This housing holds the lower half of a wheel's steering gear on a robot's base plate, 480 a year. The datum is the steering axis at the plate's top face. The plate is 6 mm thick with a 62.3 mm hole on the axis, and 5.5 mm holes at (14, ±34) and (−60, ±31), where −x is inboard.

On the axis sit a 25 × 47 × 12 angular contact bearing from height 2 to 14, a 47 mm shaft seal below it, and a gear 63 mm across from 18 to 32. A pinion 33 mm across turns at x = −45, on a 17 × 26 × 5 bearing from 11 to 16. A lid with the upper bearing closes the case at 33, over the same screw pattern.

Steering peaks at 25 N m, which puts 833 N on the teeth. The lower bearing takes about 1.1 kN sideways and 1.6 kN upwards. Spray reaches the underside.

The case has to keep two bearing axes 45 mm apart and line up with a third bearing in the lid, so position matters more than strength. I mill it from 6061-T6. A casting would still need every one of these bores machined.

The body is 106 × 80 × 33 mm. A 62 mm spigot, 6 mm long, fills the plate's hole and takes the wheel's side loads off the screws. The gear runs in a 65 mm chamber with 1 mm of clearance, and the pinion in a 36 mm well with 1.5 mm.

The main seat, 46.98 mm, is bored from below and takes both seal and bearing. It ends at a shoulder 2 mm thick, which sees about 5 MPa in shear at 1.6 kN. The pinion's seat, 25.99 mm, is bored from above, with a 23.5 mm hole on through, so its bearing can be pushed out.

Spray can rise through the 0.15 mm gap round the spigot, and only 2.1 mm of joint keeps it from the pinion's through hole. Dry metal would let it creep across, so I bed the case's whole face round the spigot on the plate in silicone flange sealant. Anaerobic sealant cures poorly on anodising. The film also rings the four screw holes, where spray can creep past the heads. What squeezes into the pinion's hole stays clear of the bearing, 11 mm up. To take the case off again, the film has to be cut and both faces cleaned.

Two 5 mm dowel holes at (−30, ±32) locate the lid. M5 threads 12 mm deep enter from both faces. Anodising is masked at the fits.

The model, in CadQuery:

```python
"""Steering case."""

import cadquery as cq

PLATE_T = 6
GEAR_M = 1.5
GEAR_TEETH = 40
PINION_TEETH = 20
PINION_X = -GEAR_M * (GEAR_TEETH + PINION_TEETH) / 2
CASE_X = (-70, 36)
CASE_W = 80
CASE_H = 33
CASE_SPIGOT_D, CHAMBER_D, CHAMBER_Z, PINION_WELL_D = 62, 65, 16, 36
PINION_BEARING = (17, 26, 5)
PINION_SEAT_D = 25.99
PINION_SHOULDER_D = 23.5
PINION_FOOT = CHAMBER_Z - PINION_BEARING[2]
BIG_BEARING, BIG_SEAT_D, BIG_SHOULDER_D, LOWER_BEARING_Z = (25, 47, 12), 46.98, 41, 2  # seat N7
DOWEL_TIGHT = 4.98
CASE_SCREWS = [(x, s * y) for x, y in ((14, 34), (-60, 31)) for s in (-1, 1)]
CASE_DOWELS = [(-30, -32), (-30, 32)]
PITCH = {2.5: 0.45, 3: 0.5, 4: 0.7, 5: 0.8, 6: 1, 8: 1.25}
UP = 1
DOWN = -1


def holes(body, spots, z, way, d, depth):
    tools = cq.Workplane("XY", origin=(0, 0, z)).pushPoints(spots).circle(d / 2).extrude(way * depth)
    return body.cut(tools)


def drilled_depth(m, depth):
    return depth + 2 * PITCH[m]


def tapped(body, spots, z, way, m, depth):
    """Blind threads, drilled two pitches deeper."""
    body = holes(body, spots, z, way, m, depth)
    return holes(body, spots, z, way, m - PITCH[m], drilled_depth(m, depth))


# its foot is bedded on the plate in silicone flange sealant, against spray
case = (
    cq.Workplane("XY")
    .moveTo(sum(CASE_X) / 2, 0)
    .rect(CASE_X[1] - CASE_X[0], CASE_W)
    .extrude(CASE_H)
    .edges("|Z and >X")
    .fillet(24)
    .edges("|Z and <X")
    .fillet(10)
)
case = case.union(cq.Workplane("XY").circle(CASE_SPIGOT_D / 2).extrude(-PLATE_T))

case = holes(case, [(0, 0)], CASE_H, DOWN, CHAMBER_D, CASE_H - CHAMBER_Z)
for d, z in ((PINION_WELL_D, CHAMBER_Z), (PINION_SEAT_D, PINION_FOOT), (PINION_SHOULDER_D, 0)):
    case = holes(case, [(PINION_X, 0)], CASE_H, DOWN, d, CASE_H - z)
case = case.edges(cq.selectors.NearestToPointSelector((PINION_X, 0, CHAMBER_Z))).chamfer(0.3)

case = holes(case, [(0, 0)], 0, UP, BIG_SHOULDER_D, CASE_H)
case = holes(case, [(0, 0)], -PLATE_T, UP, BIG_SEAT_D, PLATE_T + LOWER_BEARING_Z + BIG_BEARING[2])
case = case.faces("<Z").edges().chamfer(0.4)  # spigot and bearing seat

case = tapped(case, CASE_SCREWS, 0, UP, 5, 12)
case = tapped(case, CASE_SCREWS, CASE_H, DOWN, 5, 12)
case = holes(case, CASE_DOWELS, CASE_H, DOWN, DOWEL_TIGHT, 9)
case = holes(case, CASE_DOWELS, CASE_H, DOWN, 4.8, 10)

result = case
```
